- Leg under one motor of a folding quadcopter. It also closes the arm's lead channel and holds the arm open or folded.
- Datum: the arm's pivot axis at floor level; x runs along the arm. Sizes in mm.
- Arm: underside z 24.9 from x 14.7 outward, z 23.7 nearer the pivot; channel 3.2 wide; round pod 9.2 at x 25. A 1.4 x 5 countersunk screw joins them at (17, 0.6).
- Motor can: diameter 7, lower end z 16.2, at x 25; needs cooling air.
- Two 0.7 leads go from the motor's lower end up into the channel, and pass 1.2 off centre near x 4.
- The fixed ear's face is at z 23.5, with 45° grooves 0.35 deep, 3.1 to 4.4 from the pivot, at 0° and 126°.
- Holding torque: above 1.4 mN·m. Landing: 20 N upward.
- Yearly need: 800,000.

Leg, channel cover and catch can share one ABS moulding, which saves a separate spring and its fitting.

- The catch is a tongue 11.4 mm long, tapering from 1.8 to 1.2 mm thick. Its 0.8 mm ridge reaches 0.25 mm past the groove's floor when free, so it stays preloaded. On the ear's flat it bends 0.6 mm and presses with about 3 N. At 3.75 mm from the pivot, on 45° flanks, it takes some 11 mN·m before friction to leave the groove. Seated, the tongue bends only 0.25 mm and presses with about 1.3 N, so the arm starts to move at some 5 mN·m, still above the 1.4 needed.
- Its nose narrows to 1.4 mm, so that the leads pass beside it.
- A 7.1 mm socket takes the motor's lower end. A ledge 0.2 mm below the can stops the motor from working out.
- A 3.7 mm wide duct brings the leads up on the inner side.
- Three slots below z 17.5 admit air. They run downward, the way the mould opens.
- The leg ends in a 2 mm radius.

CAD program (build123d, mm):

```python
"""Foot."""

import math
from build123d import *

WALL = 1.0
DRAFT, RIB_DRAFT = 1.0, 0.6
PLAY = 0.1                                  # on the motor socket's diameter; the gap under the can is twice this
CLEAR_D = 1.6
SUNK_HEAD_D = 2.5
ARM_BOTTOM = 23.7
SEAM = 24.9
ARM_TOP = 30.3
POD_TOP = 37.3
ARM = 25
TONGUE_TIP = 3.3
TONGUE_ROOT = 14.7
TONGUE_W = 2.8
TONGUE_T = 1.8
TONGUE_NOSE = (1.4, 4.6, 8)                 # the leads pass beside it: its width, its end, and where the tongue is full width
RIDGE_H = 0.8
RIDGE_L = 0.9
ARM_W, ARM_WALL, ARM_EDGE, LOWER_EDGE = 5.4, 1.1, 0.9, 0.4
POD_D = 9.2
SLOTS = 3
FOOT_SLOT_W = 1.1
FOOT_SLOT_Z = 17.5
KNEE, ANKLE, TOE = (4.5, 17), (3.2, 4.4), (2.05, 3.3)  # radius and height
DUCT_X, DUCT_W, DUCT_BOTTOM = 18.8, 3.7, 11.8
FOOT_SCREW_AT = (17, 0.6)
MOTOR_D = 7.0
MOTOR_L = 20
MOTOR_TOP = POD_TOP - ARM_WALL
MOTOR_BOTTOM = MOTOR_TOP - MOTOR_L


def tan(angle):
    return math.tan(math.radians(angle))


def oblong(x0, x1, y0, y1, z, radius=0.0):
    with BuildSketch(Plane.XY.offset(z)) as sketch:
        with Locations(((x0 + x1) / 2, (y0 + y1) / 2)):
            Rectangle(abs(x1 - x0), abs(y1 - y0))
        if radius:
            fillet(sketch.vertices(), radius)
    return sketch.sketch


def drafted(sketch, z, draft=DRAFT):
    """A level sketch drawn up or down to height z, narrowing on the way."""
    base = sketch.face().center().Z
    with BuildPart() as prism:
        extrude(sketch, amount=abs(z - base), dir=(0, 0, 1), taper=draft)
        if z < base:
            mirror(about=Plane.XY.offset(base), mode=Mode.REPLACE)
    return prism.part


def rib(x0, x1, y0, y1, z0, z1, mode=Mode.ADD, draft=RIB_DRAFT, radius=0.0):
    """A block or pocket that narrows from z0 to z1."""
    add(drafted(oblong(x0, x1, y0, y1, z0, radius), z1, draft), mode=mode)


def peg(d, z0, z1, mode=Mode.ADD, draft=RIB_DRAFT):
    """A post or hole that narrows from z0 to z1."""
    radii = [d / 2, d / 2 - abs(z1 - z0) * tan(draft)]
    with Locations((0, 0, (z0 + z1) / 2)):
        if draft:
            Cone(*(radii if z1 > z0 else radii[::-1]), abs(z1 - z0), mode=mode)
        else:
            Cylinder(d / 2, abs(z1 - z0), mode=mode)


def ridge(plane, crest):
    """The detent's section, with flanks at 45 degrees."""
    half, height = 0.12, ARM_BOTTOM - crest
    with BuildSketch(plane) as section:
        Polygon((-half, crest), (half, crest), (half + height, ARM_BOTTOM), (-half - height, ARM_BOTTOM), align=None)
    return section.sketch


def beam_section(x):
    half, lean = ARM_W / 2, (ARM_TOP - ARM_BOTTOM) * tan(DRAFT)
    with BuildSketch(Plane.YZ.offset(x)) as beam:
        Polygon((-half, ARM_BOTTOM), (half, ARM_BOTTOM), (half - lean, ARM_TOP), (lean - half, ARM_TOP), align=None)
        fillet(beam.vertices().group_by(Axis.Y)[-1], ARM_EDGE)
        chamfer(beam.vertices().group_by(Axis.Y)[0], LOWER_EDGE)
    return beam.sketch


def foot_hollow():
    """The socket and ledge for the motor's lower end, and the cone under it."""
    ledge, bore = MOTOR_BOTTOM - 2 * PLAY, (MOTOR_D + PLAY) / 2
    with BuildPart() as hollow:
        with BuildSketch(Plane.XZ):
            Polygon((0, 1.2), (0.8, 1.2), (0.9, ANKLE[1] + 0.3), (ANKLE[0] - 0.9, ANKLE[1] + 0.3), (3.0, 10.5), (3.1, ledge), (bore, ledge),
                    (bore + 0.09, SEAM - 0.3), (bore + 0.3, SEAM), (0, SEAM), align=None)
        revolve(axis=Axis.Z)
    return hollow.part


with BuildPart() as pod:
    with BuildSketch(Plane.XZ):
        with BuildLine():
            Polyline((0, 0), (0, SEAM), (POD_D / 2, SEAM), KNEE)
            Spline(KNEE, ANKLE, tangents=[(-0.015, -1), (-0.16, -1)])
            Polyline(ANKLE, TOE, (2, 2))
            RadiusArc((2, 2), (0, 0), 2)
        make_face()
    revolve(axis=Axis.Z)
with BuildPart() as slot:
    with BuildSketch(Plane.YZ.offset(TOE[0] + 0.1)) as shape:
        flare = FOOT_SLOT_Z * tan(RIB_DRAFT)
        Polygon((FOOT_SLOT_W / 2, FOOT_SLOT_Z), (-FOOT_SLOT_W / 2, FOOT_SLOT_Z), (-FOOT_SLOT_W / 2 - flare, 0), (FOOT_SLOT_W / 2 + flare, 0), align=None)
        fillet(shape.vertices().group_by(Axis.Y)[-1], 0.45)
    extrude(amount=3)
with BuildPart() as spring:  # the detent's tapered tongue and its ridge
    with BuildSketch(Plane.XZ):
        Polygon((TONGUE_TIP, ARM_BOTTOM), (TONGUE_ROOT + 0.7, ARM_BOTTOM), (TONGUE_ROOT + 0.7, SEAM), (TONGUE_ROOT + 0.3, ARM_BOTTOM + TONGUE_T),
                (TONGUE_ROOT - 0.5, ARM_BOTTOM + TONGUE_T), (TONGUE_TIP, SEAM), align=None)
    extrude(amount=TONGUE_W / 2, both=True)
    extrude(ridge(Plane.YZ.offset(TONGUE_TIP), ARM_BOTTOM - RIDGE_H), amount=RIDGE_L)
    width, nose, full = TONGUE_NOSE
    with BuildSketch():
        Polygon((0, width / 2), (nose, width / 2), (full, TONGUE_W / 2), (full, ARM_W), (0, ARM_W), align=None)
        mirror(about=Plane.XZ)
    extrude(amount=ARM_TOP, both=True, mode=Mode.SUBTRACT)
with BuildPart() as duct:
    rib(DUCT_X, ARM, -DUCT_W / 2, DUCT_W / 2, SEAM, DUCT_BOTTOM, radius=1)
    fillet(duct.edges().group_by(Axis.Z)[0], 0.8)
with BuildPart() as foot:
    extrude(beam_section(TONGUE_ROOT), amount=ARM - TONGUE_ROOT)  # the cover of the arm's channel
    split(bisect_by=Plane.XY.offset(SEAM), keep=Keep.BOTTOM)
    add([spring.part, duct.part])
    with Locations((ARM, 0)):
        add(pod.part)
        add(foot_hollow(), mode=Mode.SUBTRACT)
        with PolarLocations(0, SLOTS):
            add(slot.part, mode=Mode.SUBTRACT)
    rib(DUCT_X + WALL, ARM, WALL - DUCT_W / 2, DUCT_W / 2 - WALL, SEAM, DUCT_BOTTOM + WALL, Mode.SUBTRACT)  # the leads' duct
    with Locations(FOOT_SCREW_AT):
        peg(CLEAR_D, ARM_BOTTOM, SEAM, Mode.SUBTRACT, 0)
        peg(SUNK_HEAD_D, ARM_BOTTOM, ARM_BOTTOM + 0.6, Mode.SUBTRACT, 45)

result = foot.part
```
